Where the cables leave a robot's column, something must hold the first fitting of their conduit, 1,500 times a year. The column offers a flat upright pad with two M6 threads, 22 mm apart on a level line. The fitting's axis is square to the pad's face and 64 mm above the middle of that line. The fitting has an M40 × 1.5 thread 10 mm long. It is clamped by its own hexagon on one side and a nut 5 mm high on the other, both 46 mm across flats. As the arm moves, the conduit tugs at the fitting with up to 50 N along its axis. The place is exposed to splashes and spatter.

A flat plate reaches from pad to fitting without a bend, because both faces are parallel. It is laser cut from 3 mm DC01 steel and zinc plated. With the 5 mm nut that uses 8 of the thread's 10 mm.

The fitting's hexagon is 53 mm across its corners, so the upper part is 56 mm wide and supports it all round. The 40.4 mm hole keeps 7.8 mm of steel on each side. Below, the plate narrows to 40 mm at its foot.

The weakest section runs through the two 6.6 mm screw holes, where about 29.5 mm of width remains. A tug of 50 N at 64 mm gives 3200 N mm, and 3200 / (29.5 × 3² / 6) = 72 MPa, about half of the steel's yield. The top corners have a 24 mm radius, so nothing sharp stands beside the conduit.

The part in CadQuery (millimetres):

```python
"""Conduit holder."""

import cadquery as cq

CLEAR = {3: 3.4, 4: 4.5, 5: 5.5, 6: 6.6, 8: 9, 16: 18}
CONDUIT_START, CONDUIT_PAD_Z, CONDUIT_PAD_SCREWS, HOLDER_THICK = (0, 62, 436), 372, 22, 3
FITTING_THREAD = 40

HOLDER_RISE = CONDUIT_START[2] - CONDUIT_PAD_Z

result = (
    cq.Workplane("XY")
    .polyline([
        (20, -9), (28, HOLDER_RISE - 20), (28, HOLDER_RISE + 28),
        (-28, HOLDER_RISE + 28), (-28, HOLDER_RISE - 20), (-20, -9),
    ])
    .close()
    .extrude(HOLDER_THICK)
    .edges("|Z exc (<Y or >Y)").fillet(20)
    .edges("|Z and <Y").fillet(4)
    .edges("|Z and >Y").fillet(24)
    .faces(">Z").workplane(origin=(0, 0, 0))
    .pushPoints([(CONDUIT_PAD_SCREWS / 2, 0), (-CONDUIT_PAD_SCREWS / 2, 0)])
    .hole(CLEAR[6])
    .faces(">Z").workplane(origin=(0, 0, 0))
    .pushPoints([(0, HOLDER_RISE)])
    .hole(FITTING_THREAD + 0.4)
)
```
